The lower shell of a hand controller closes against an upper shell that is 96 x 40 mm at the seam, with fully round ends. Take the seam's middle as datum. A 1.6 mm circuit board lies with its underside 2 mm below the seam and needs 5 mm of free depth beneath it. Three tapping screws, 2.2 x 9.5 with 4 mm heads, enter from below at (−28, ±11) and (37, 0), pass the board, and must bite at least 6 mm into the upper shell, whose bosses press on the board. A moulded cord relief with a 6.5 mm neck leaves at x = −48, centred on the seam. Patients hold it, drop it and lay it on tables; 1,200 a year.

ABS takes knocks and moulds cleanly, and this shape, with bosses and a rounded skin, suits nothing simpler at 1,200 a year. The shell is 10 mm deep with 2 mm walls, which leaves 6 mm under the board. Its sides have 1.5 degrees of draft, and its outer edge is rounded at R4 for the hand.

Three bosses rise to 2 mm below the seam and carry the board, so the screws clamp board and both shells in one stack. The heads sit deep in wells, on 1.6 mm of plastic. That leaves 9.5 − 1.6 − 1.6 = 6.3 mm of screw for the upper shell. The wells are up to 5 mm wide and keep about 1.4 mm of boss wall around them. The bosses' roots have 0.6 mm fillets.

Half of the cord's round hole is formed in the rim, so the relief is laid in and trapped as the case closes.

The part in CadQuery (millimetres):

```python
"""Case bottom, drawn upside down: the seam's middle is the origin, and Z runs from it toward the shell's underside."""

import cadquery as cq

HANDSET_L = 96
HANDSET_W = 40
HALF_H = 10
CASE_WALL = 2
CASE_DRAFT = 1.5
CASE_EDGE_R = 4
CASE_SCREWS = ((-28, 11), (-28, -11), (37, 0))
KEY_BOARD_Z = 8
RELIEF_NECK_D = 6.5
KEY_BOARD_HOLE = 2.7


def case_body(inset):
    """Half of the controller as a solid, rim down on z = 0, so far inside its skin."""
    return (
        cq.Workplane("XY")
        .slot2D(HANDSET_L - 2 * inset, HANDSET_W - 2 * inset)
        .extrude(HALF_H - inset, taper=CASE_DRAFT)
        .faces(">Z")
        .edges()
        .fillet(CASE_EDGE_R - inset)
    )


def case_half():
    """The shell that both halves start from, with half of the cord's hole."""
    outside, room = case_body(0), case_body(CASE_WALL)
    neck = (
        cq.Workplane("YZ", origin=(-HANDSET_L / 2, 0, 0))
        .circle(RELIEF_NECK_D / 2)
        .extrude(2 * CASE_WALL, both=True)
    )
    return outside.cut(room).cut(neck)


def screw_cones(z, bottom_radius, top_radius, height):
    """A cone standing at height z on each of the case's screws."""
    cone = cq.Solid.makeCone(bottom_radius, top_radius, height)
    return (
        cq.Workplane("XY", origin=(0, 0, z))
        .pushPoints(CASE_SCREWS)
        .eachpoint(lambda loc: cone.moved(loc), useLocalCoordinates=True)
    )


CEILING = HALF_H - CASE_WALL
SCREW_SEAT = HALF_H - KEY_BOARD_Z + 1.6

boss_end = HALF_H - KEY_BOARD_Z
bottom = (
    case_half()
    .union(screw_cones(boss_end, 3.7, 3.85, CEILING - boss_end + 0.5))
    .edges()
    .filter(lambda edge: abs(edge.Center().z - CEILING) < 0.01 and edge.IsClosed())
    .fillet(0.6)
)
screw_holes = (
    cq.Workplane("XY", origin=(0, 0, boss_end))
    .pushPoints(CASE_SCREWS)
    .circle(KEY_BOARD_HOLE / 2 - 0.1)
    .extrude(HALF_H)
)
bottom = bottom.cut(screw_holes).cut(screw_cones(SCREW_SEAT, 2.35, 2.5, HALF_H - SCREW_SEAT))

result = bottom
```
